A cam lock in a cabinet's fixed post holds a sheet steel door shut, and the door needs something for the cam to catch. The door's edge is folded back 15 mm, measured from its outer face. The lock's axis is square to the door and 21 mm outside the fold's inner face. Its cam is 30 mm long, 16 mm wide and 2 mm thick, and swings through 90 degrees between 29.2 and 31.2 mm behind the door's outer face. Behind the shut door a rubber buffer stops it, and a squeezed foam seal presses it outward. Someone may pull at the locked door with 200 N. The shop builds 60 of these cabinets a year.

The cam passes behind the fold, which is only 15 mm deep, so a flat plate carries the door's edge further back. It is 2 mm DC01, 38 x 80 mm, laser cut without a bend. It lies on the fold's inner face from 4 to 42 mm behind the door's outer face. The 11 mm of overlap are for the weld, and the plate is powder coated with the door.

The cam enters a slot from 28 to 31.4 mm. When the door is pulled, the slot's rear edge meets the cam after 0.2 mm. The seal presses the door that way and the buffer stops it the other way, so it doesn't rattle; in front there is 1.2 mm for the cam to find its way in. At 21 mm from its axis the circle of the cam's tip is 2√(30² - 21²) = 43 mm wide, and the slot is 60 mm long.

Behind the slot 10.6 mm of steel remain. As a free beam of 60 mm under 200 N, this strip sees 3,000 / 37.5 = 80 N/mm².

The model, in OpenSCAD:

```openscad
// Lock keeper.

$fn = 96;

eps = 0.01;

SHEET = 2;  // all folded sheet; the inside bend radius is one thickness
POST_LOCK_SINK = 9;

keeper_x = [2 * SHEET, 42];
keeper_width = 80;
corner_radius = 2;

slot_x = [POST_LOCK_SINK + 19, POST_LOCK_SINK + 22.4];
slot_width = 60;

// Rounded rectangle over the span x, centred on y = 0.
module window(x, width, radius) {
    offset(r = radius)
        translate([x[0] + radius, -width / 2 + radius])
            square([x[1] - x[0] - 2 * radius, width - 2 * radius]);
}

// the post lock's cam enters its slot
module keeper() {
    difference() {
        linear_extrude(height = SHEET)
            window(keeper_x, keeper_width, corner_radius);
        translate([slot_x[0], -slot_width / 2, -eps])
            cube([slot_x[1] - slot_x[0], slot_width, SHEET + 2 * eps]);
    }
}

keeper();
```
